Bits of rice and rinse water fall from the underside of a conveyor belt in a food machine. Something must catch them and come out for emptying while the belt stays in place. Heights are from the flat top plate it rests on.

- The belt is 205 mm wide. Its lower run is at 27.5 mm.
- Two fixed rails stand 206 mm apart on the plate.
- Measured rearward from the front wall's face, the pan may start at 1 mm. The belt's rear end is at 508.5 mm.
- The plate ends at 327 mm; beyond it there is free space below.
- It leaves to the rear, under the belt.
- Salt, vinegar and starch; bare hands.
- 60 are wanted each year.

A shallow tray that slides between the rails needs no fixing. It is 204 mm wide, 1 mm clear of each rail, and 514 mm long, so from 1 mm behind the wall's face it reaches past the belt's rear end.

The rails leave it no room to reach past the belt's sides. Inside its rims it is 202 mm wide, so the outer 1.5 mm of the belt on each side can drip on the rim or into the gap beside it. The plate there must be wiped whenever the pan is out, with the belt switched off and a cloth on a flat stick, as 27.5 mm is too low for an arm. Along the belt's last 180 mm or so there is no plate, and such drips fall past the pan; whatever lies below must be wiped too.

Even if it touched both rails, a pan of 1 mm sheet would be only 204 mm wide inside, so none that fits between them can catch it all. With the rails 212 mm apart, the pan could be 210 mm wide and reach 1.5 mm past the belt on each side. Whether to set them so is for the lead engineer to decide.

The rim is 14 mm high. That passes 13.5 mm under the belt on the way out and holds about 1.3 litres.

Stainless 304 resists the vinegar, and the salt too if the pan is emptied and rinsed every day; salt left to dry on it can pit it. At 1 mm thick the pan weighs about 1 kg. It is cut by laser, its four sides are bent up, and the corners are welded to hold water. It is too long to tumble, so the cut edges are broken by hand.

Walls no longer than their bends would stop 2.1 mm apart at each corner, too wide a gap to weld soundly in 1 mm sheet. So each wall runs 1.4 mm further at both ends, above the bend, and the inner edges all but meet, 0.14 mm apart. Filler is needed only in the small notch at the foot, about 2 mm wide.

The tail hangs about 190 mm beyond the plate. The pan's middle still lies some 70 mm inside the edge, so it stays down under an even load.

The model, in build123d:

```python
"""Drip pan. Lies between the rails under the belt's return run, and draws out to the rear; its corners are welded.
y = 0 is the pan's front end, 1 mm behind the wall's face, and y runs rearward; z = 0 is the top of the plate."""

import math
from build123d import *

SHEET = 1.5
HOPPER_IN = 103
PAN_YS = (421, 935)
PAN_T = 1
PAN_H = 14
X, Y, Z = Vector(1, 0, 0), Vector(0, 1, 0), Vector(0, 0, 1)
ADD = Mode.ADD


def outline(*corners):
    """A sketch through corners (x, y) or (x, y, radius)."""
    points, runs, edges = [Vector(c[0], c[1]) for c in corners], [], []
    for k, (c, p) in enumerate(zip(corners, points)):
        if len(c) == 2 or not c[2]:
            runs.append([p])
            continue
        a, b = (points[k - 1] - p).normalized(), (points[(k + 1) % len(points)] - p).normalized()
        half = math.acos(a.dot(b)) / 2
        runs.append([p + a * (c[2] / math.tan(half)), p + (a + b).normalized() * (c[2] / math.sin(half) - c[2]), p + b * (c[2] / math.tan(half))])
    for run, after in zip(runs, runs[1:] + runs[:1]):
        if len(run) == 3:
            edges.append(Edge.make_three_point_arc(*run))
        if (after[0] - run[-1]).length > 1e-6:
            edges.append(Edge.make_line(run[-1], after[0]))
    return Face(Wire(edges))


def strip_side(path, offset, radius, t=0):
    """The corners that lie offset to the left of path; each has its own radius, if any, and t more on the outside of a bend."""
    points = [Vector(p[0], p[1]) for p in path]
    ways, corners = [(b - a).normalized() for a, b in zip(points, points[1:])], []
    for k, p in enumerate(points):
        a, b = ways[max(k - 1, 0)], ways[min(k, len(ways) - 1)]
        q = p + Z.cross(a + b) * (offset / (1 + a.dot(b)))
        inside = path[k][2] if len(path[k]) > 2 else radius
        corners.append((q.X, q.Y, 0 if k in (0, len(ways)) else inside + abs(t) * (a.cross(b).Z * t < 0)))
    return corners


def strip(path, t=SHEET, radius=SHEET, shift=0):
    """The section of bent sheet, t thick, along path (x, y) or (x, y, inside radius), or shifted to its left."""
    return outline(*strip_side(path, shift + t / 2, radius, t), *reversed(strip_side(path, shift - t / 2, radius, -t)))


def slab(axis, sketch, start, end, mode=ADD):
    """Extrudes a sketch along "x" (drawn in y, z), "y" (in x, z) or "z" (in x, y)."""
    plane, way = {"x": (Plane.YZ, X), "y": (Plane.XZ, Y), "z": (Plane.XY, Z)}[axis]
    add(Solid.extrude(Pos(way * start) * (plane * sketch), way * (end - start)), mode=mode)


half, length, mid, bend = HOPPER_IN - 1, PAN_YS[1] - PAN_YS[0], PAN_T / 2, 2 * PAN_T
with BuildPart() as part:
    slab("y", strip([(mid - half, PAN_H), (mid - half, mid), (half - mid, mid), (half - mid, PAN_H)], PAN_T, PAN_T), bend + 0.5, length - bend - 0.5)
    slab("x", strip([(mid, PAN_H), (mid, mid), (length - mid, mid), (length - mid, PAN_H)], PAN_T, PAN_T), bend + 0.5 - half, half - bend - 0.5)
    end = PAN_T + 0.1  # above the bends the walls run on, until their inner edges all but meet for the weld
    for x in (mid - half, half - mid):
        slab("y", strip([(x, bend), (x, PAN_H)], PAN_T), end, length - end)
    for y in (mid, length - mid):
        slab("x", strip([(y, bend), (y, PAN_H)], PAN_T), end - half, half - end)

result = part.part
```
